This is the inner half of a drone's left aileron, 60 a year. Datum: the hinge line at the wing panel's root, x outward, y aft, z up.

It fills the wing from x 215 to 580, where the outer half follows; both must turn as one. The wing's rear wall stands at y -0.4. Upper skin is at z 1 over the hinge line, the underside at z -14, and the trailing edge at y 62, 1.4 mm thick.

It swings 20° up and 15° down. Allow 35° down, because the flaps will share the profile. Nylon hinges sit at x 281 and 553: knuckle 6 mm across, leaf 24 mm wide, 17 mm long, 1.2 mm thick. A lever 2 mm thick enters from below at x 330, between y 12 and 24. Its rod pulls with up to 50 N, 24 mm under the hinge line.

Keep it light, for outdoor use.

Hinged at its upper skin, the surface swings its lower front edge toward the wing when it goes down. I slope that face by 37°, which leaves 2° at the flaps' 35°.

It is a hollow wedge of sintered PA12 with a 0.9 mm skin and 1.2 mm ends. Solid blocks stand only where something is glued in: two hinges, the lever and a rod at the joint. The hinge slots slant down by 25°, so the leaf lies near the middle of the wedge with plastic on both sides. The lever's slot is 2.3 mm wide and follows its tongue up into the block, which spreads the 50 N.

To turn as one with the outer half, it has a bore of 3.3 mm that runs 50 mm in from the joint, for half of a 3 x 100 mm carbon rod. Openings in both ends let the powder out.

The model, in build123d:

```python
"""Left inner aileron."""

import math
from functools import cache
from build123d import *

CUT = Mode.SUBTRACT
BOND = 0.15  # glue line
CHORD = 308
EDGE_T = 1.4
RIB_T = 1.2
HINGE_Y, HINGE_Z, HINGE_TOP = 246, 14, 15
AILERON, AILERON_HINGES, AILERON_HORN = (215, 580, 890), (281, 553, 826), 330  # root, joint, tip
HINGE_GAP = 0.4
SURFACE_SKIN = 0.9
KNUCKLE_D = 6
HINGE_W = 24
LEAF_L = 17
LEAF_T = 1.2
WING_LEAVES = (180, -25)
SPLICE_D = 3
SPLICE_L = 100
WING_SPLICE = (20, -8.5)
ARM_T = 2


def cos(angle):
    return math.cos(math.radians(angle))


def sin(angle):
    return math.sin(math.radians(angle))


def about(middle, width):
    return middle - width / 2, middle + width / 2


def block(x, y, z, mode=Mode.ADD):
    """A box between two values on each axis."""
    add(Solid.make_box(x[1] - x[0], y[1] - y[0], z[1] - z[0], Plane((x[0], y[0], z[0]))), mode=mode)


def boss(d, start, way, length, mode=Mode.ADD):
    """A round boss, or with CUT a hole."""
    add(Solid.make_cylinder(d / 2, length, Plane(start, z_dir=way)), mode=mode)


def hinge_seats(stations, leaf):
    """In a hinge frame: the knuckle's notch and the slot for a leaf."""
    for x in stations:
        boss(KNUCKLE_D + 0.8, (x - HINGE_W / 2 - 0.5, 0, 0), (1, 0, 0), HINGE_W + 1, CUT)
        with Locations(Pos(x, 0, 0) * Rot(leaf, 0, 0)):
            block(about(0, HINGE_W + 2 * BOND), (0, LEAF_L + 0.5), about(0, LEAF_T + 2 * BOND), CUT)


def surface_outline(chord, top, bottom, edge, bevel):
    """Corners of the section, from heights at the hinge line and the trailing edge; the bevel leaves room to swing down."""
    rise = (edge[0] - bottom) / chord
    deep = -bottom / (1 + rise * sin(bevel) / cos(bevel))
    return [(HINGE_GAP, 0), (HINGE_GAP + deep * sin(bevel) / cos(bevel), -deep), (chord, edge[0]), (chord, edge[1]),
            (HINGE_GAP, top + (edge[1] - top) * HINGE_GAP / chord)]


WING_SURFACE = surface_outline(CHORD - HINGE_Y, HINGE_TOP - HINGE_Z, -HINGE_Z, (-HINGE_Z, EDGE_T - HINGE_Z), 37)
HORN_TONGUE = [(12, -4), (24, -5.5)]


def control_surface(outline, span, hinges, leaves, horn=None, splice=None):
    """A hollow length with end ribs, blocks for hinges and horn, and a socket for the rod that splices it to the next."""
    x0, x1 = span
    mine = [x for x in hinges if x0 < x < x1]
    drain = (outline[1][0] + 14, (outline[1][1] + outline[-1][1]) / 2 - 2)
    with BuildPart() as room:
        with BuildSketch(Plane.YZ.offset(x0 + RIB_T)):
            Polygon(*outline, align=None)
            offset(amount=-SURFACE_SKIN, kind=Kind.INTERSECTION)
        extrude(amount=x1 - x0 - 2 * RIB_T, dir=(1, 0, 0))
        for x in mine:
            block(about(x, HINGE_W + 4), (0, LEAF_L + 2), (-20, 5), CUT)
        if horn is not None:
            block(about(horn, 7), (0, HORN_TONGUE[1][0] + 2), (-20, 5), CUT)
        if splice:
            block(about(splice[0], SPLICE_L + 4), about(splice[1], SPLICE_D + 2.4), (-20, 5), CUT)
    with BuildPart() as surface:
        with BuildSketch(Plane.YZ.offset(x0)):
            Polygon(*outline, align=None)
        extrude(amount=x1 - x0, dir=(1, 0, 0))
        add(room.part, mode=CUT)
        for x in span:  # the powder runs out at both ends
            with BuildSketch(Plane.YZ.offset(x)):
                Polygon(*outline, align=None)
                offset(amount=-SURFACE_SKIN, kind=Kind.INTERSECTION)
                if splice and x == splice[0]:
                    with Locations((splice[1], 0)):
                        Rectangle(SPLICE_D + 2.4, 60, mode=CUT)
                with Locations((drain[0], 0)):
                    Rectangle(2 * 17, 60, mode=Mode.INTERSECT)
            extrude(amount=RIB_T, both=True, mode=CUT)
        hinge_seats(mine, leaves[1])
        if horn is not None:
            with BuildSketch(Plane.YZ.offset(horn)):
                (a, high), (b, low) = HORN_TONGUE
                Polygon((a - BOND, -20), (b + BOND, -20), (b + BOND, low + BOND), (a - BOND, high + BOND), align=None)
            extrude(amount=ARM_T / 2 + BOND, both=True, mode=CUT)
        if splice:
            boss(SPLICE_D + 2 * BOND, (splice[0] - SPLICE_L / 2, *splice[1:]), (1, 0, 0), SPLICE_L, CUT)
    return surface.part


@cache
def make_left_inner_aileron():
    return control_surface(WING_SURFACE, AILERON[:2], AILERON_HINGES, WING_LEAVES, AILERON_HORN, (AILERON[1], *WING_SPLICE))


result = make_left_inner_aileron()
```
